Lights under a quadcopter's arms show the pilot which way it points. This window lets their light out, downward and to the sides.

Datum: the seats inside the arm, z up; mm.

- Opening in the arm's underside: 19 x 5.6 with round ends; the skin's outer face is at z −2.3.
- Seats: at z 0, beside the opening, in a recess 7.7 wide.
- Light board: 26.4 x 7.4 x 0.8, LEDs on its underside. It lies on the lens, and fingers above stop it at z 1.95.
- Put in from above; nothing else fixes it.
- Hard landings, grit and sunlight.
- 240,000 a year.

The craft's skid holds the lens about 57 mm above level ground, but in a hard landing a stone or a stub may still strike it, so I choose clear polycarbonate over polystyrene, which is cheaper but cracks. It must be a UV-stabilised grade, because plain polycarbonate yellows in sunlight. It is moulded in a polished two-plate mould.

The shape is a trough with a flange. The flange, 20.6 x 7.4 x 1 mm, overlaps the opening by 0.8 mm or more all round, so the lens can't fall through. The light board lies on it with its LEDs in the trough, and 0.15 mm remains below the fingers.

The trough has 0.125 mm of play per side in the opening. It reaches z −2.9, so it stands 0.6 mm proud of the arm and can be seen from the side. Walls and floor are about 1 mm. The lower edge is rounded to 1.5 mm, so that it slides over a stone.

The part in CadQuery (millimetres):

```python
"""Light lens. A trough for the LEDs; its flange lies on z = 0."""

import cadquery as cq

DRAFT = 1
LENS_L = 19
LENS_W = 5.6
LENS_DEPTH = 7.3
LENS_SEAT = -4.4
LENS_WALL = 1
STRIP_W = 7.4

depth = LENS_DEPTH + LENS_SEAT
lens = (
    cq.Workplane("XY")
    .slot2D(LENS_L - 0.25, LENS_W - 0.25)
    .extrude(-depth, taper=DRAFT)
    .faces("<Z")
    .edges()
    .fillet(1.5)
)
flange = cq.Workplane("XY").slot2D(LENS_L + 1.6, STRIP_W).extrude(LENS_WALL)
trough = (
    cq.Workplane("XY", origin=(0, 0, LENS_WALL))
    .slot2D(LENS_L - 2.2 * LENS_WALL, LENS_W - 2.2 * LENS_WALL)
    .extrude(-depth, taper=DRAFT)
    .faces("<Z")
    .edges()
    .fillet(0.5)
)

result = lens.union(flange).cut(trough)
```
